Please design the front shell with which a 5.5 kg robot floor cleaner touches things at 0.3 m/s. It moves 4 mm straight back. People may also lift the robot by it (54 N).

Heights are from the floor, y is rearward from the wheel axis, and radii are about a centre at y -2.5.
- Body wall behind: radius 167 at height 20, leaning in 0.6°. Its ledge, at 89, runs in to a step at radius 153.
- Lid over the ledge: underside at 92.1, out to radius 163.5.
- Highest piece behind: 96.2.
- Rear body: starts at y 10 at the sides.
- Guide bracket, joined inside the lower front: outer radius 172.3, height 20.5 to 31.
- Lidar window, carried: 35° right to 66° left, height 37 to 67.
- Fixed camera: 60 to either side, up to 83.6, in an opening 63 to either side, up to 84.
- Edge sensor, right, fixed: y -60 to -17, height 36 to 73, in an opening from y -66 to -12.5, height 29 to 74.
- Side brush, 45° right: 24 wide up to height 41, in a notch 62 wide at height 20, 36 at 43. Its gear case above stands out of the body to radius 168.6, height 47 to 66.

We need 300,000 a year.

A bump brings ½ × 5.5 × 0.3² = 0.25 J, again and again, so I want a tough plastic: PC-ABS, injection moulded. The wall is 2.7 mm thick and leans in with the body. Its inner face has a radius of 172, which leaves 5 mm to the body: 4 of travel and 1 spare. At the side brush's gear case that isn't enough: a plain wall, at radius 171.5 there, is 2.9 mm away and comes 4 × cos 45° = 2.8 mm nearer, so only 0.1 mm is spare, less than such mouldings vary. So the wall has a recess inside, 0.7 mm deep and 20 wide, from the side brush's notch up to height 67. That gives 0.8 mm of air at the end of the travel and leaves 2 mm of wall, and the core still draws out downward through the notch.

At the top a 2.2 mm flange reaches in over the ledge with 0.4 mm of air, and 0.5 under the lid. It ends at radius 158, again 5 mm before the step. Above it a rounded lip rises to 98, higher than anything behind, so a low shelf meets the bumper first.

A shallow rebate inside the foot takes the guide bracket, from which the robot hangs when it is lifted. The openings for window, camera and edge sensor, and nine grooves 0.4 mm deep, face outward, so three slides form them. A smooth frame interrupts the grooves round the edge sensor, and a raised bead borders the notch for the side brush.

The model, in build123d:

```python
"""Bumper."""

from math import cos, radians, sin, tan
from build123d import *

DRAFT = 0.6


def toward(at, length, angle):
    return at[0] + length * cos(radians(angle)), at[1] + length * sin(radians(angle))


BUMPER_R = 175.5
FRONT = (0, -2.5)  # centre of the bumper and of the wall behind it
SKIRT_Z = 20
LEDGE_Z = 89
DECK_Z = 92
TOP_Z = 98
LEDGE_R = 153
RIB_Z, RIB_PITCH, RIB_DEPTH = 67, 3, 0.4
BAND, BAND_Z = (-35, 66), (37, 67)  # degrees from straight ahead, positive to the left
CAMERA_X = 63
CAMERA_Z = (55, 84)
EDGE_Y = (-66, -12.5)
EDGE_Z = (29, 74)
NOTCH_ANGLE, NOTCH_WIDTH, NOTCH_Z = -45, (62, 36), 43


def rect(xs, ys, radius=0):
    with BuildSketch() as sketch:
        with Locations((sum(xs) / 2, sum(ys) / 2)):
            size = abs(xs[1] - xs[0]), abs(ys[1] - ys[0])
            RectangleRounded(*size, radius) if radius else Rectangle(*size)
    return sketch.sketch


def outline(*points, radius=0):
    """A closed outline through (x, y) points; (x, y, "arc") is the middle of an arc between its neighbours."""
    ring = [points[-1], *points, points[0]]
    sides = [Edge.make_three_point_arc(before, here[:2], after) if len(here) == 3 else Edge.make_line(here, after) for before, here, after in zip(ring, ring[1:], ring[2:]) if len(after) == 2]
    with BuildSketch() as sketch:
        add(Face(Wire(sides)))
        if radius:
            fillet(sketch.vertices(), radius)
    return sketch.sketch


def drafted(sketch, start, end, draft=DRAFT, on=Plane.XY):
    """The sketch extruded from start to end along the plane's normal, narrowing by the draft as it goes."""
    solids = []
    for face in sketch.faces():
        solid = Solid.extrude(face.moved(Pos(0, 0, start)), (0, 0, end - start))
        if draft:
            sides = [side for side in solid.faces() if abs(side.normal_at().Z) < 0.5]
            solid = solid.draft(sides, Plane((0, 0, start), z_dir=(0, 0, end - start)), draft)
        solids.append(solid.moved(on.location))
    return solids


def pocket(sketch, start, end, draft=DRAFT, on=Plane.XY):
    add(drafted(sketch, start, end, draft, on), mode=Mode.SUBTRACT)


def pierce(sketch, start, end, on=Plane.XY):
    pocket(sketch, start, end, 0, on)


def turned(*points, at=(0, 0), arc=(0, 360)):
    """A body of revolution about z through (radius, z) points."""
    section = outline(*points).face().moved(Pos(*at) * Rot(0, 0, arc[0]) * Plane.XZ.location)
    return Solid.revolve(section, arc[1] - arc[0], Axis((*at, 0), (0, 0, 1)))


ACROSS = Plane.YZ  # sketched as (y, z), extruded along x
ALONG = Plane.XZ  # sketched as (x, z), extruded along -y


def facing(angle):
    """The upright plane through the bumper's centre that looks outward at this angle from straight ahead."""
    return Plane((*FRONT, 0), x_dir=(*toward((0, 0), 1, angle), 0), z_dir=(*toward((0, 0), 1, angle - 90), 0))


def lean(radius, z):
    """The radius at height z of a wall that starts at the skirt and leans in by the draft."""
    return radius - (z - SKIRT_Z) * tan(radians(DRAFT))


def ribbed(radius, count):
    """The points of a leaning wall's ribbed band, from below."""
    return [(lean(radius, z + up) - deep, z + up) for z in (RIB_Z + k * RIB_PITCH for k in range(count)) for up, deep in ((0, 0), (0.8, RIB_DEPTH), (1.6, 0))]


def notch_outline(grow):
    (low, top), high = NOTCH_WIDTH, NOTCH_Z + grow
    spread = (low - top) / 2 / (NOTCH_Z - SKIRT_Z)
    return outline((-low / 2 - grow * 1.15 - 10 * spread, SKIRT_Z - 10), (low / 2 + grow * 1.15 + 10 * spread, SKIRT_Z - 10), (top / 2 + grow * 0.6, high), (-top / 2 - grow * 0.6, high), radius=3)


def band(section, play=0):
    """The lidar band; its two ends lie along the slides that form them."""
    right, left = BUMPER_R * sin(radians(BAND[0])) + play, FRONT[1] - BUMPER_R * cos(radians(BAND[1])) - play
    taper = lambda edge, way, far: outline((edge - way * 0.9, 0), (edge + way * 0.9, sum(BAND_Z)), (far, sum(BAND_Z)), (far, 0))
    ends = [*drafted(taper(right, 1, -190), 100, 190, 0, ALONG), *drafted(taper(left, -1, 0), 120, 190, 0, ACROSS)]
    return turned(*section, at=FRONT, arc=(BAND[0] - 100, BAND[1] - 80)).cut(*ends)


def bumper_openings():
    """The openings that the slides form: the edge sensor's, and the band with the camera's above it."""
    camera = drafted(rect((-CAMERA_X, CAMERA_X), (60, CAMERA_Z[1]), 1.5), 150, 190, 0, ALONG)
    return [*drafted(rect(EDGE_Y, EDGE_Z, 1.5), -150, -190, 0, ACROSS), band([(165, BAND_Z[0]), (180, BAND_Z[0]), (180, BAND_Z[1]), (165, BAND_Z[1])]).fuse(*camera)]


BUMPER_FACE, BUMPER_BACK, RETAINER_R, RETAINER_TOP = BUMPER_R - 0.8, BUMPER_R - 3.5, BUMPER_R - 3.2, 31

foot, arc = SKIRT_Z + 0.5, (-185, 5)
lip, back = lean(BUMPER_FACE, TOP_Z), lean(BUMPER_BACK, LEDGE_Z)
rebate = [(lean(radius, z), z) for radius, z in ((BUMPER_BACK, RETAINER_TOP), (RETAINER_R, RETAINER_TOP), (RETAINER_R, foot))]  # for the retainer
wall = [*rebate, (BUMPER_R - 0.7, foot), (BUMPER_R, foot + 0.8), (BUMPER_R - 0.05, 26), (lean(BUMPER_FACE, 27.5), 27.5), *ribbed(BUMPER_FACE, 9)]
top = [(lip, TOP_Z - 1), (lip - 1, TOP_Z, "arc"), (lip - 2, TOP_Z - 1), (lip - 2.1, DECK_Z + 2.5), (lip - 2.9, DECK_Z + 0.5, "arc"), (lip - 5, DECK_Z - 0.4)]
flange = [(LEDGE_R + 5, DECK_Z - 0.4), (LEDGE_R + 5, LEDGE_Z + 0.4), (back, LEDGE_Z + 0.4)]
with BuildPart() as bumper:
    add(turned(*wall, *top, *flange, at=FRONT, arc=arc))
    bead = turned((RETAINER_R + 0.6, 24), (BUMPER_R - 0.1, 24), (BUMPER_R - 0.4, 50), (RETAINER_R + 0.6, 50), at=FRONT, arc=(NOTCH_ANGLE - 110, NOTCH_ANGLE - 70))
    add(bead & drafted(notch_outline(4), 150, 190, 0, facing(NOTCH_ANGLE))[0])
    frame = turned((BUMPER_BACK, 60), (lean(BUMPER_FACE, 60) + 0.1, 60), (lean(BUMPER_FACE, 78) + 0.1, 78), (BUMPER_BACK, 78), at=FRONT, arc=(-181, -150))
    add(frame & drafted(rect((EDGE_Y[0] - 3, EDGE_Y[1] + 3), (RIB_Z - 0.3, EDGE_Z[1] + 3), 1.5), -150, -190, 0, ACROSS)[0])  # smooth frame of the edge opening
    pierce(notch_outline(0), 160, 190, facing(NOTCH_ANGLE))
    recess = turned((165, NOTCH_Z - 1), (lean(BUMPER_BACK + 0.7, NOTCH_Z - 1), NOTCH_Z - 1), (lean(BUMPER_BACK + 0.7, RIB_Z), RIB_Z), (165, RIB_Z), at=FRONT, arc=(NOTCH_ANGLE - 100, NOTCH_ANGLE - 80))
    add(recess & drafted(outline((-10.3, NOTCH_Z - 1), (10.3, NOTCH_Z - 1), (10, RIB_Z), (-10, RIB_Z)), 150, 190, 0, facing(NOTCH_ANGLE))[0], mode=Mode.SUBTRACT)  # clears the side brush's gear case in a bump
    add(bumper_openings(), mode=Mode.SUBTRACT)
    pocket(outline((-195, -3.6), (-169, -2.6), (-150, -14.5), (150, -14.5), (169, -2.6), (195, -3.6), (195, 40), (-195, 40)), SKIRT_Z, TOP_Z + 1)

result = bumper.part
```
